The moving carriage of a fruit tester is built round one plate. It links guides, screw and force sensor. Datum: the screw's axis, x away from the fruit.

- Guides: 8 mm rods at (0, ±30), with bushes of 10 mm outside diameter and 10 mm length, which also enter a plastic body underneath.
- Nut: 10.2 mm boss, 22 mm flange, four M3 screws on a 16 mm circle at 45°.
- Body below: four M3 screws at (±9, ±15).
- Force sensor below: a beam held by one M5 screw at (−28, 0), its free end over the tip at (−68, 0).
- Also at (−68, 0), an M4 thread for the stripper's head; at (−61.5, 0), an M4 set screw that limits the sensor's bending.
- Switch striker: M3 thread in the rear edge at y −22.
- Force at the tip: 128 N upward, 450 N if the drive stalls, without lasting bend.
- 100 a year.

The stalled drive decides the thickness. The weakest place is the sensor's screw hole, where about 9.4 mm of width remains. In 8 mm plate, 450 N on a 40 mm lever makes 18 N m and 180 MPa; in the daily test it is 51 MPa. 6061-T6 yields near 275 MPa, so it holds.

The outline is a bar of 30 x 86 mm across the rods, with a 14 mm wide nose reaching to x −77, past the tip. A radius of 16 mm joins them, so the nose widens where its moment grows. All of it is flat, so it is laser-cut, then drilled and tapped.

The 8 mm also gives the M4 set screw a long thread, and room for an M3 hole in the rear edge. The nut's boss has a 10.3 mm bore.

Each 10 mm bush reaches through the plate and 2 mm into the body. I therefore screw the two together, ream the seats through both and keep them as a pair.

The model, in CadQuery:

```python
"""Carriage plate."""

import math
import cadquery as cq

CORE = {2.5: 2.05, 3: 2.5, 4: 3.3, 5: 4.2}
lead_in = 0.4
probe_x, column_x, rod_y = 129, 197, 30
plate_t = 8
carriage_w, carriage_half, carriage_r = 30, 43, 7
nose_w, nose_end, nose_root_r = 14, probe_x - 9 - column_x, 16
body_screws = [(a * 9, b * 15) for a in (1, -1) for b in (1, -1)]
bush_d = 10
nut_bore = 10.3
nut_pcd = 16
nut_screws = [(nut_pcd / 2 * math.cos(math.radians(a)), nut_pcd / 2 * math.sin(math.radians(a))) for a in (45, 135, 225, 315)]
striker_screw_y = -22
striker_thread = 7.5
cell_holes = 40
cell_fixed_x = probe_x + cell_holes
overload_x = probe_x + 6.5
cell_hole = 5.2


def carriage_blank():
    """The carriage plate as it leaves the laser: a bar across the rods, with a nose over the load cell."""
    half = carriage_w / 2
    side = [(half, carriage_half), (-half, carriage_half), (-half, nose_w / 2), (nose_end, nose_w / 2)]
    root = cq.selectors.BoxSelector((-half - 1, -nose_w / 2 - 1, 0), (-half + 1, nose_w / 2 + 1, plate_t))
    return (
        cq.Workplane("XY")
        .polyline(side + [(x, -y) for x, y in reversed(side)])
        .close()
        .extrude(plate_t)
        .edges("|Z").edges(root).fillet(nose_root_r)
        .edges("|Z and (>Y or <Y)").fillet(carriage_r)
        .edges("|Z and <X").fillet(1)
    )


plate = (
    carriage_blank()
    .faces(">Z")
    .workplane(origin=(0, 0, plate_t))
    .pushPoints([(0, rod_y), (0, -rod_y)])
    .cskHole(bush_d, bush_d + 2 * lead_in, 90)
    .pushPoints([(0, 0)])
    .cskHole(nut_bore, nut_bore + 2 * lead_in, 90)
    .pushPoints(nut_screws + body_screws)
    .hole(3)
    .pushPoints([(cell_fixed_x - column_x, 0)])
    .hole(cell_hole)
    .pushPoints([(probe_x - column_x, 0), (overload_x - column_x, 0)])
    .hole(4)
)

striker = cq.Workplane("YZ", origin=(carriage_w / 2, striker_screw_y, plate_t / 2))
result = (
    plate
    .cut(striker.circle(3 / 2).extrude(-striker_thread))
    .cut(striker.circle(CORE[3] / 2).extrude(-(striker_thread + 2)))
)
```
